A floor-cleaning robot has a lid over its dust bin, carried by two of these hinges. We need 600,000 a year. Sizes are in mm from the hinge axis, with the lid shut and lying behind it.

- Axis: the top deck has an open cradle 3.2 wide and 16.6 long, with a slot 8.8 wide through its middle.
- Lid: two screw bosses for 2.2 screws, 25 and 47 behind the axis, with faces 1.5 below it.
- Fixed panel: covers the axis. Its underside is 4 above, its top 6 above, and its rear edge 11.1 behind.
- The lid opens 100 degrees without touching the panel. There it stops against two ribs under the panel, 6.9 and 9.9 behind the axis and 1.1 above it.
- Free room: 18 below the axis.
- Load: 10 N by hand on the open lid, 235 from the axis, shared by both hinges.

The axis lies under a fixed panel, so the hinge has to reach round the panel's edge as the lid opens. The far corner of that edge is √(11.1² + 6²) = 12.6 mm from the axis. A curved neck with an inner radius of 13 mm clears it.

A bar joins the end of the neck to the hub. At 100 degrees it lies level and meets the ribs, so no separate stop is needed.

Each hinge takes 5 N x 235 mm = 1.2 N m. The neck is 8 mm wide and about 3.9 mm thick on average, which gives 1,175 / 20.3 = 58 MPa. ABS would yield; die-cast zinc carries it easily, and the pins come in the same shot.

The two pin ends are 3 mm thick and 16 mm long overall, and drop into the cradle. The foot is 4.5 mm thick with two 2.4 mm holes. The die parts in the hinge's middle plane, with 1.5 degrees of draft on the body, and pins on slides form the holes.

CAD program (CadQuery, mm):

```python
"""Lid hinge."""

import math
import cadquery as cq

SMALL_CLEAR = 2.4
HINGE_Y = 72
HINGE_Z = 74
HINGE_W = 8
HINGE_PIN = 3
HINGE_PIN_L = 16
HINGE_NECK, HINGE_BAR, HINGE_SCREWS_Y, HINGE_FOOT_Z, HINGE_FOOT = 15, 4, (47, 25), 72.5, 4.5
LID_OPEN = 100
STOP_Z = 75.1


def box(x0, x1, y0, y1, height, angle):
    """A block from z = 0, where it is largest, with draft."""
    return (
        cq.Workplane("XY")
        .center((x0 + x1) / 2, (y0 + y1) / 2)
        .rect(x1 - x0, y1 - y0)
        .extrude(height, taper=angle)
    )


def disc(d, height, angle):
    """A round boss from z = 0, with draft; a negative angle widens it."""
    r = d / 2
    return cq.Workplane(obj=cq.Solid.makeCone(r, r - height * math.tan(math.radians(angle)), height))


def make_lid_hinge():
    """A die-cast swan neck about the hinge's axis; its bar meets the lid's stop.

    From the axis x runs forward and y up; z runs along it. Screws, foot and stop are given in the robot's y and z, where the axis lies at (72, 74).
    """
    foot, face, reach = HINGE_FOOT_Z - HINGE_Z, STOP_Z - HINGE_Z, HINGE_NECK + HINGE_BAR / 2
    half, draft = HINGE_W / 2, 1.5

    # the neck's far end lies within the bar
    neck = box(-reach - 1, 3, -reach - 1, foot, half, draft).cut(disc(2 * (reach - HINGE_BAR), half, -draft))
    bar = box(-reach - 1, 0, face - HINGE_BAR, face, half, draft).rotate((0, 0, 0), (0, 0, 1), LID_OPEN)
    hub = disc(6, half, draft).rotate((0, 0, 0), (0, 0, 1), LID_OPEN + 180)
    plate = box(HINGE_SCREWS_Y[1] - HINGE_Y - 4, -HINGE_NECK + 1.5, foot - HINGE_FOOT, foot, half, draft)
    pin = disc(HINGE_PIN + 0.1, HINGE_PIN_L / 2, 0.7)

    side = neck.union(bar).intersect(disc(2 * reach, half, draft)).union(plate).union(hub).union(pin)
    hinge = side.union(side.mirror("XY"))

    screws = (
        cq.Workplane("XZ")
        .pushPoints([(y - HINGE_Y, 0) for y in HINGE_SCREWS_Y])
        .circle(SMALL_CLEAR / 2)
        .extrude(HINGE_FOOT - foot)
    )
    return hinge.cut(screws)


result = make_lid_hinge()
```
